- This part stands between two horizontal plates, 12 mm apart, on a hand-worn device. It carries the upper plate's load to the lower one, which rests on the hand.
- Load: up to 300 N downward when the user clenches a fist.
- Datum: a point on the part's line, along which positions are measured.
- The lower plate, 4 mm thick, has two slots centred at -15 and +9 mm. Each is 6.8 mm long and 3.5 mm wide, with R1.4 corners. Nothing may reach the plate's lower face, which lies on skin.
- The upper plate simply lies on top. It has two openings over the part: one 4 mm long, centred at +4.7 mm, and one 5.5 mm long, centred at +23.2 mm.
- Standoffs limit the length: their faces are at -27.3 and +30 mm.
- Dry indoor use; 1,500 a year.

A short wall in pure compression asks little of its material. Acrylic sheet of 3 mm, laser-cut, gives the whole part in one cut with no tooling. Beside the slots, 51 - 2 x 6.8 = 37 mm of its lower edge bears on the plate: 300 / (37 x 3) = 2.7 MPa. The upper plate's openings take about 4 and 5 mm from the upper edge, which keeps 51 - 4 - 5 = 42 mm, so the lower edge is pressed harder.

The wall is 12 mm high, to touch both plates, and 53 mm long, which spreads the load over most of the room between the standoffs and still clears the nearer one by 0.8 mm.

Two tabs, 5 mm long, drop into the lower plate's slots and keep the wall upright and in place. They are 3 mm deep, so they end 1 mm above the skin. Their tips have 0.6 mm chamfers to find the slots. The top needs no fastening, because the upper plate traps the wall.

The model, in FreeCAD:

```python
"""Rib, drawn lying flat: x runs along it from the datum, y up from the lower plate's upper face, z through its thickness."""

import FreeCAD as App
import Part
from FreeCAD import Vector

BAY_H = 12  # between the two plates
RIB_L = 53
RIB_T = 3
RIB_TABS, RIB_TAB_L, RIB_TAB_H = (-15, 9), 5, 3  # along the rib; they end short of the face that rests on the hand
TAB_LEAD = 0.6


def rib_tab(x):
    x0, x1 = x - RIB_TAB_L / 2, x + RIB_TAB_L / 2
    outline = Part.makePolygon([
        Vector(x0, 0, 0),
        Vector(x0, -RIB_TAB_H + TAB_LEAD, 0),
        Vector(x0 + TAB_LEAD, -RIB_TAB_H, 0),
        Vector(x1 - TAB_LEAD, -RIB_TAB_H, 0),
        Vector(x1, -RIB_TAB_H + TAB_LEAD, 0),
        Vector(x1, 0, 0),
        Vector(x0, 0, 0),
    ])
    return Part.Face(outline).extrude(Vector(0, 0, RIB_T))


rib = Part.makeBox(RIB_L, BAY_H, RIB_T, Vector(-RIB_L / 2, 0, 0))
rib = rib.makeFillet(1, [e for e in rib.Edges if e.BoundBox.ZLength > RIB_T / 2])
rib = rib.multiFuse([rib_tab(x) for x in RIB_TABS]).removeSplitter()

result = rib
Part.show(result)
```
